We need the driven wheel for a field robot's gearbox, where three equal reduction steps follow one another. Take all lengths from the shoulder on the shaft that the wheel stands against.

- Shaft: 5.98 mm diameter, with a 2 mm cross hole 9.75 mm from the shoulder.
- Driving pinion: 18 teeth, module 0.8, pressure angle 20°. Its axis is 19.2 mm away and its teeth span from −0.5 to 8.5 mm.
- Room: from 8.5 mm on, another gear's teeth pass 6.4 mm from your axis. Everything must end by 14 mm.

The last step is the hardest: 1 N m in steady work and 4 N m when the motors stall. The gears run in grease in a closed case. Three a year.

The centre distance fixes the tooth count: 2 × 19.2/0.8 = 48 teeth in all, less the pinion's 18, leaves 30.

At stall the teeth carry 4/0.012 = 333 N. On a 7 mm face the root stress is about 333/(7 × 0.8 × 0.36) = 165 MPa. That is too much for plastic, so the wheel is 42CrMo4 steel, turned and then hobbed. The 7 mm face lies wholly within the pinion's 9 mm, so small errors along the shaft cost no contact.

The torque passes through a 2 mm pin, which needs solid metal beside the teeth. A hub 5.5 mm long puts its hole at 9.75 mm. The hub's 11 mm diameter covers a 10 mm pin and stays 0.9 mm clear of the passing gear. The wheel ends at 12.5 mm. Both ends of the 6 mm bore are chamfered so that it starts easily on the shaft.

CAD program (CadQuery, mm):

```python
"""Gear wheel."""

from math import acos, cos, degrees, pi, radians, sin, tan
import cadquery as cq

PIN_D = 2
LEAD_IN = 0.3
GEAR_BORE = 6
GEAR_MODULE = 0.8
WHEEL_TEETH = 30
BACKLASH = 0.08
WHEEL_FACE = 7
GEAR_HUB = 5.5
HUB_D = 11


def polar(radius, angle):
    return radius * cos(radians(angle)), radius * sin(radians(angle))


def half_tooth(module, teeth, radius, backlash):
    """Half the angle, in degrees, that a 20 degree involute tooth covers at a radius."""
    pitch, pressure = module * teeth / 2, radians(20)
    roll = acos(min(pitch * cos(pressure) / radius, 1))
    return degrees((pi * module / 2 - backlash) / (2 * pitch) + tan(pressure) - pressure - tan(roll) + roll)


def spur_teeth(module, teeth, width):
    """A toothed disc about z, with a tooth on +x."""
    pitch = module * teeth / 2
    root, tip = pitch - 1.25 * module, pitch + module
    foot = max(pitch * cos(radians(20)), root)
    at_foot, at_pitch, at_tip = [half_tooth(module, teeth, r, BACKLASH) for r in (foot, pitch, tip)]
    step = 360 / teeth

    outline = cq.Workplane("XY").moveTo(*polar(root, -at_foot))
    for i in range(teeth):
        a = i * step
        outline = (
            outline.lineTo(*polar(foot, a - at_foot))
            .threePointArc(polar(pitch, a - at_pitch), polar(tip, a - at_tip))
            .threePointArc(polar(tip, a), polar(tip, a + at_tip))
            .threePointArc(polar(pitch, a + at_pitch), polar(foot, a + at_foot))
            .lineTo(*polar(root, a + at_foot))
            .threePointArc(polar(root, a + step / 2), polar(root, a + step - at_foot))
        )
    return outline.close().extrude(width)


wheel = (
    spur_teeth(GEAR_MODULE, WHEEL_TEETH, WHEEL_FACE)
    .faces(">Z")
    .workplane(origin=(0, 0, WHEEL_FACE))
    .circle(HUB_D / 2)
    .extrude(GEAR_HUB)
    .faces(">Z")
    .workplane(origin=(0, 0, WHEEL_FACE + GEAR_HUB))
    .hole(GEAR_BORE)
)

# The chamfers at the mouths of the bore
reach = GEAR_BORE / 2 + 1
wheel = (
    wheel.edges("%CIRCLE")
    .edges(
        cq.selectors.BoxSelector(
            (-reach, -reach, -1), (reach, reach, WHEEL_FACE + GEAR_HUB + 1), boundingbox=True
        )
    )
    .chamfer(LEAD_IN)
)

# A pin's hole along x, through the hub
pin_hole = (
    cq.Workplane("YZ")
    .center(0, WHEEL_FACE + GEAR_HUB / 2)
    .circle(PIN_D / 2)
    .extrude(20, both=True)
)

result = wheel.cut(pin_hole)
```
